- Job: the pivot, on a robot's fixed base, of a small swinging stopper that ends the turn of the column. A dog on the column pushes the stopper over to either side.
- Datum: the top face of the base's boss.
- Base: a 25 mm bore, 45 mm deep from the datum. An M8 thread, 23 mm long, carries on below it on the same axis.
- Stopper: 29.7 mm thick, with a reamed 25 mm bore and a hub 52 mm across. It rests on the datum face, swings 35° each way, and must neither lift off nor jam.
- Load: the column drive's peak of 11.5 kN m at a radius of 0.37 m, so 31 kN sideways, 15 mm above the datum. Assume that the pin takes all of it.
- Surroundings: weld spatter and dust.
- Needed: 1500 a year.

The load bends the pin where it leaves the boss: 31 kN x 15 mm = 465 N m. With a 9 mm hole through a 25 mm shank the section modulus is 1508 mm³, which gives 308 MPa. Normalised C45 of this thickness would just yield, so I take 42CrMo4.

The pin is round all over and is turned from bar in two chuckings. The shank is 24.96 mm, which slips into the seat and lets the stopper swing. It fills the 45 mm seat and stands 30 mm above the face, which leaves the 29.7 mm stopper 0.3 mm of play. A head 48 mm across and 6 mm thick keeps the stopper down.

The 9 mm hole takes a long M8 screw into the thread below. The screw only holds the pin down; the seat carries the side load.

CAD program (CadQuery, mm):

```python
"""Stopper pin."""

import cadquery as cq

PLAY = 0.04
LEAD = 0.5
CLEAR = {3: 3.4, 4: 4.5, 5: 5.5, 6: 6.6, 8: 9, 10: 11, 12: 13.5, 16: 17.5, 20: 22}
STOPPER_Z = (326, 356)
STOPPER_D = 25
STOPPER_SEAT = 45

height, shank = STOPPER_Z[1] - STOPPER_Z[0], (STOPPER_D - PLAY) / 2

head = (
    cq.Workplane("XY", origin=(0, 0, height))
    .circle(24)
    .extrude(6)
    .faces("<Z").edges().chamfer(LEAD)
    .faces(">Z").edges().chamfer(1)
)

pin = (
    cq.Workplane("XY", origin=(0, 0, -STOPPER_SEAT))
    .circle(shank)
    .extrude(STOPPER_SEAT + height)
    .union(head)
    .faces(">Z").workplane(origin=(0, 0, 0))
    .hole(CLEAR[8])
)

result = pin
```
